Cooling air for a server power supply, 4.2 l/s, enters through this part at the rear of the case, and it must keep out a 6 mm rod. Taking x from the case's left side, y from its front and z from its underside, in mm, it fits between wall faces at x 0.8 and 67.2, above a side wall that ends at z 8, under a top whose inner face is at z 39.6 with a 0.8 corner radius, behind a lip that ends at y 174, and flush with the case's end at y 185. M2.5 screws reach it through both walls at y 179.3, z 16 and 32, and the line uses 200,000 a year.

Open area matters most, so the face is pierced with 50 vents of 5 × 4.8 mm, ten across and five up. They give about 1190 mm², and 4.2 l/s passes at 3.5 m/s. A 6 mm rod cannot enter. The webs are only 0.9 mm wide, so the die pierces the vents in alternate stations.

The part is a shallow channel in 0.8 mm galvanised steel. Its two side flanges run forward to y 176, clear of the lip, and lie flat against the walls. Each has two drawn collars, which give the M2.5 screws 1.7 mm of thread instead of 0.8.

It stands from z 8.2 to 38.7. That clears the low side wall below, and above it stops just short of the top's bend, which starts at 38.8.

The model, in FreeCAD:

```python
"""Grille. Air inlet at the card-edge end"""

import FreeCAD as App
import Part
from FreeCAD import Vector

WIDTH, HEIGHT, LENGTH, SHEET = 68, 40.4, 185, 0.8
CORNER = 2 * SHEET
KERB = 8
LIP_END = 174
GRILLE_SCREWS = [(179.3, 16), (179.3, 32)]
CASE_THREAD = 2.5
COLLAR_H = 0.9
VENT, VENT_PITCH, VENT_COUNT = (5, 4.8), (5.9, 5.7), (10, 5)
GRILLE_Z = (KERB + 0.2, HEIGHT - CORNER - 0.1)


def edges_along(shape, axis):
    """The straight edges of a box that run along an axis."""
    return [e for e in shape.Edges if abs(e.tangentAt(e.FirstParameter).dot(axis)) > 0.99]


def block(inset, radius):
    """A block inset from the case's sides, and from its end by one sheet less, with its two end corners rounded."""
    box = Part.makeBox(
        WIDTH - 2 * inset,
        LENGTH - (inset - SHEET) - end,
        GRILLE_Z[1] - GRILLE_Z[0],
        Vector(inset, end, GRILLE_Z[0]),
    )
    middle = box.CenterOfMass.y
    corners = [e for e in edges_along(box, Vector(0, 0, 1)) if e.CenterOfMass.y > middle]
    return box.makeFillet(radius, corners)


def collars(x):
    """Drawn collars on a wall's inner face."""
    return [
        Part.makeCylinder((CASE_THREAD + SHEET) / 2, COLLAR_H, Vector(x, y, z), Vector(1, 0, 0))
        for y, z in GRILLE_SCREWS
    ]


left, right, end = 2 * SHEET, WIDTH - 2 * SHEET, LIP_END + 2

vent = Part.makeBox(VENT[0], SHEET, VENT[1], Vector(-VENT[0] / 2, LENGTH - SHEET, -VENT[1] / 2))
vent = vent.makeFillet(0.5, edges_along(vent, Vector(0, 1, 0)))
vents = [
    vent.translated(Vector(
        WIDTH / 2 + (i - (VENT_COUNT[0] - 1) / 2) * VENT_PITCH[0],
        0,
        sum(GRILLE_Z) / 2 + (j - (VENT_COUNT[1] - 1) / 2) * VENT_PITCH[1],
    ))
    for i in range(VENT_COUNT[0])
    for j in range(VENT_COUNT[1])
]
threads = [
    Part.makeCylinder(CASE_THREAD / 2, WIDTH, Vector(0, y, z), Vector(1, 0, 0))
    for y, z in GRILLE_SCREWS
]

grille = block(SHEET, CORNER).cut(block(2 * SHEET, SHEET))
grille = grille.cut(vents)
grille = grille.multiFuse(collars(left) + collars(right - COLLAR_H))
grille = grille.cut(threads)

result = grille
Part.show(result)
```
